The vehicle's turning top plate has a 350 mm opening in its middle, and dirt and dropped screws must not fall through it onto the camera and gears below. The plate is 15.9 mm thick and lies on a ring with a 310 mm bore, whose top face shows as a ledge inside the opening. The ledge has four M4 threads on a 328 mm circle, the first at 10°. Centred 13 mm below the ledge's face, a camera with a 40 mm ring light looks up at a label on the load; it doesn't turn with the plate. Loads rest on the plate and must never touch the cover. It carries a hand or a tool at most, and comes off to clean the camera. We need 300 a year.

Nothing heavier than a tool lands here, so a flat disc of 1.52 mm DC01 is enough. It is laser-cut and powder coated, with no bends.

At 346 mm across it drops into the 350 mm opening with 2 mm to spare all round and laps 18 mm onto the ledge. Four 4.5 mm holes match the M4 threads. With the disc and a button head on top, the highest point is under 4 mm above the ledge, about 12 mm below the plate's top, so a load can't reach it.

The camera stands still while the disc turns above it, so the sight hole has to be round and central. At 60 mm it clears the 40 mm ring light by 10 mm all round.

Left open, the sight hole would let dirt and dropped screws fall through it onto the camera, and from there to the gears. So a window closes it from below: a disc of clear 2 mm polycarbonate, 80 mm across, with an anti-reflective coating, bonded to the underside on a lap of 10 mm all round. That leaves 11 mm above the camera. The window goes on after the powder coating, whose oven would soften it. The model shows it in one with the disc, so the laser's outline is taken from the steel's top face, sight hole included. A hand that presses on it with 100 N pulls at the 2,200 mm² of bond with under 0.05 MPa, which a neutral-cure silicone holds easily. Whether the camera reads the label through it with the ring light on is still to be tried.

CAD program (build123d, mm):

```python
"""Centre cover."""

from math import cos, radians, sin
from build123d import *

HOOD_T = 1.52
CLEAR = {3: 3.4, 4: 4.5, 5: 5.5, 6: 6.6, 8: 9}  # clearance holes by thread
PLATE_BORE = 350
DISC_PCD = 328
DISC_HOLE = 60
WINDOW_D, WINDOW_T = 80, 2  # clear polycarbonate, bonded under the sight hole after coating


def polar(r, angle):
    return r * cos(radians(angle)), r * sin(radians(angle))


def circle_of(pcd, count, start=0, centre=(0, 0)):
    return [(centre[0] + x, centre[1] + y) for x, y in (polar(pcd / 2, start + 360 * k / count) for k in range(count))]


def boss(d, amount, spots=((0, 0),), plane=Plane.XY, mode=Mode.ADD):
    extrude([plane * Pos(x, y) * Face(Wire.make_circle(d / 2)) for x, y in spots], amount, dir=plane.z_dir, mode=mode)


def holes(d, amount, spots=((0, 0),), plane=Plane.XY):
    boss(d, amount, spots, plane, Mode.SUBTRACT)


DISC_SCREWS = circle_of(DISC_PCD, 4, 10)

with BuildPart() as p:
    boss(PLATE_BORE - 4, HOOD_T)
    holes(DISC_HOLE, HOOD_T)
    holes(CLEAR[4], HOOD_T, DISC_SCREWS)
    boss(WINDOW_D, -WINDOW_T)  # the window, drawn in one with the steel disc

result = p.part
```
